- Holds a cable clamp clear of a casting, so that a welding robot's harness bends freely beside it.
- Datum: midway between two M6 threads, 30 mm apart across, in a flat face. It is machined under the two upright brackets, and as cast over the one that hangs.
- The clamp's M6 screw runs forward, 64 mm ahead of the datum and 120 mm off the face. The clamp is 15 mm wide, lies on the forward side and takes a bundle of 17 or 30 mm.
- A nut goes on behind the clamp's screw.
- Allow a 100 N tug on the bundle, forward or back.
- Used upright and hanging, in workshop air with some damp.
- Three per robot, 9,000 a year.

One bent strip does this: a foot on the two threads and an upright for the clamp. It is laser-cut from S235, bent once and zinc-plated, so it needs no tool of its own.

The tug sets the thickness. 100 N at 120 mm is 12 N·m, and the weakest place is the foot across its two 6.6 mm holes, where 36.8 mm of the 50 mm width is left. At 4.76 mm thick that gives 86 MPa. A 3 mm sheet would see about 217 MPa, close to yield.

The bend has an inside radius of one thickness. The upright's forward face stands at 64 mm, and its top runs 12 mm past the clamp's hole. The free corners have a 4 mm radius, because a hand and a cable sleeve both pass them. The same piece serves both clamp sizes, since only the screw's place matters.

The model, in CadQuery:

```python
"""Clip bracket."""

import cadquery as cq

CLEAR = {3: 3.4, 4: 4.5, 5: 5.5, 6: 6.6, 8: 9, 10: 11, 12: 13.5}
PLATE = 4.76
SHEET_CORNER = 4
BRACKET_PITCH, BRACKET_REACH, BRACKET_RISE, BRACKET_W = 30, 64, 120, 50

bend = 1.5 * PLATE  # radius at the middle of the sheet
inside = BRACKET_REACH - PLATE
top = BRACKET_RISE + 12

sheet = (
    cq.Workplane("XZ")
    .polyline([(-12, 0), (BRACKET_REACH, 0), (BRACKET_REACH, top), (inside, top), (inside, PLATE), (-12, PLATE)])
    .close()
    .extrude(BRACKET_W / 2, both=True)
)
sheet = sheet.edges(cq.selectors.NearestToPointSelector((inside, 0, PLATE))).fillet(bend - PLATE / 2)
sheet = sheet.edges(cq.selectors.NearestToPointSelector((BRACKET_REACH, 0, 0))).fillet(bend + PLATE / 2)
sheet = sheet.edges("(|Z and <X) or (|X and >Z)").fillet(SHEET_CORNER)

result = (
    sheet
    .copyWorkplane(cq.Workplane("XY", origin=(0, 0, PLATE)))
    .pushPoints([(0, k * BRACKET_PITCH / 2) for k in (-1, 1)])
    .hole(CLEAR[6], PLATE)
    .copyWorkplane(cq.Workplane("YZ", origin=(BRACKET_REACH, 0, BRACKET_RISE)))
    .hole(CLEAR[6], PLATE)
)
```
